At the foot of a knee damper, one part must carry the lower pivot and hold the damper's gas. Heights are from the pivot's axis, up the damper. The pivot runs in two 14 mm needle bearings, each 12 mm long, side by side, between frame cheeks 29 mm apart; the frame leaves 18 mm below the axis. The damper's housing comes down over this part with a 28 mm bore from 19 to a stop face at 29, seals on it at 26.5, and has two 2.5 mm cross holes at 23, each 14 mm off the axis. A floating piston for a 23 mm bore, 7 mm long, slides between 10 and 29. The gas stands at 14 to 28 bar and is filled through an M4 screw. The damper pushes down with up to 5.7 kN. Yearly need: 400.

The part is a turned cup of anodised 7075-T6, cross-bored for the pivot. Its outside is 27.95 mm, which slides into the housing and passes between the cheeks. Even at the edge of the bearing bore that diameter leaves 24.2 mm of width, so both 12 mm bearings are fully backed.

The 23 mm gas bore starts at 10 mm, with 3 mm of metal over the bearing bore, and leaves a 2.5 mm wall. The damper's push goes from the stop face straight into that rim, which bears between its chamfers: 5,700 N / 86 mm² = 66 MPa.

Two pins lie in half-round grooves across the outside. They hold the part against the gas and set the pivot's direction, and need no thread in the thin wall. About 1.2 mm remain under each groove. The filling screw enters from behind, and a 2 mm hole leads up from it into the gas room.

CAD program (build123d, mm):

```python
"""Damper base."""

import math
from build123d import *

PLAY = 0.05
REAR_NEEDLE_D = 14
REAR_SEAT_D = REAR_NEEDLE_D - 0.04
BASE_D = 28
BASE_END = -11
GAS_AT = 10
BULKHEAD_AT = 29
BASE_PIN_D = 2.5
BASE_PIN_AT = 23
OIL_WAY = 2
GAS_BORE = 23
PLUG_D = 4
PLUG_FACE = 8
PLUG_SEAL = (6.4, 0.8)
PLUG_TAP = 6.1
PLUG_CORE = 3.3
PLUG_DRILL = 7.2
GAS_PLUG = (0, 13.4, 7)


def corners(points):
    """A half section as (r, z, radius of the arc that ends there). A third number in a given point breaks that corner, a fourth is such a radius."""
    out = []
    for k, (r, z, *more) in enumerate(points):
        if more and more[0]:
            for other in (points[k - 1], points[(k + 1) % len(points)]):
                share = more[0] / math.dist((r, z), other[:2])
                out.append((r + (other[0] - r) * share, z + (other[1] - z) * share, 0))
        else:
            out.append((r, z, more[1] if len(more) > 1 else 0))
    return out


def half_section(points):
    points = corners(points)
    with BuildSketch(Plane.XZ) as sketch:
        with BuildLine():
            for a, b in zip(points, points[1:] + points[:1]):
                RadiusArc(a[:2], b[:2], b[2]) if b[2] else Line(a[:2], b[:2])
        make_face()
    return sketch.sketch


def hole(at, along, *steps, lead=0.0):
    """The room of a stepped hole: (diameter, depth) for each step, and a chamfer at its mouth."""
    with BuildPart(Plane(at, z_dir=along)) as room:
        for d, depth in steps:
            Cylinder(d / 2, depth, align=(Align.CENTER, Align.CENTER, Align.MIN))
        if lead:
            Cone(steps[0][0] / 2 + lead, steps[0][0] / 2, lead, align=(Align.CENTER, Align.CENTER, Align.MIN))
    return room.part


BASE_R = (BASE_D - PLAY) / 2
BASE_SECTION = [(0, BASE_END), (BASE_R, BASE_END, 3.5), (BASE_R, BULKHEAD_AT, 0.7), (GAS_BORE / 2, BULKHEAD_AT, 0.7), (GAS_BORE / 2, GAS_AT), (0, GAS_AT)]


def riser_y(plug):
    return plug[1] - PLUG_DRILL + OIL_WAY / 4


def plug_hole(at, riser_to):
    """A filling screw's hole at the damper's back, with its spot face, its seal's recess, and a way along the axis from its end."""
    x, _, z = at
    return [hole(at, (0, 1, 0), (PLUG_FACE, 2)), hole(at, (0, -1, 0), PLUG_SEAL, (PLUG_D, PLUG_TAP), (PLUG_CORE, PLUG_DRILL)),
            hole((x, riser_y(at), z), (0, 0, riser_to - z), (OIL_WAY, abs(riser_to - z)))]


with BuildPart() as base:
    revolve(half_section(BASE_SECTION), Axis.Z)
    add(hole((-BASE_D, 0, 0), (1, 0, 0), (REAR_SEAT_D, 2 * BASE_D)), mode=Mode.SUBTRACT)
    for y in (-BASE_D / 2, BASE_D / 2):
        add(hole((-BASE_D, y, BASE_PIN_AT), (1, 0, 0), (BASE_PIN_D, 2 * BASE_D)), mode=Mode.SUBTRACT)
    add(plug_hole(GAS_PLUG, GAS_AT), mode=Mode.SUBTRACT)

result = base.part
```
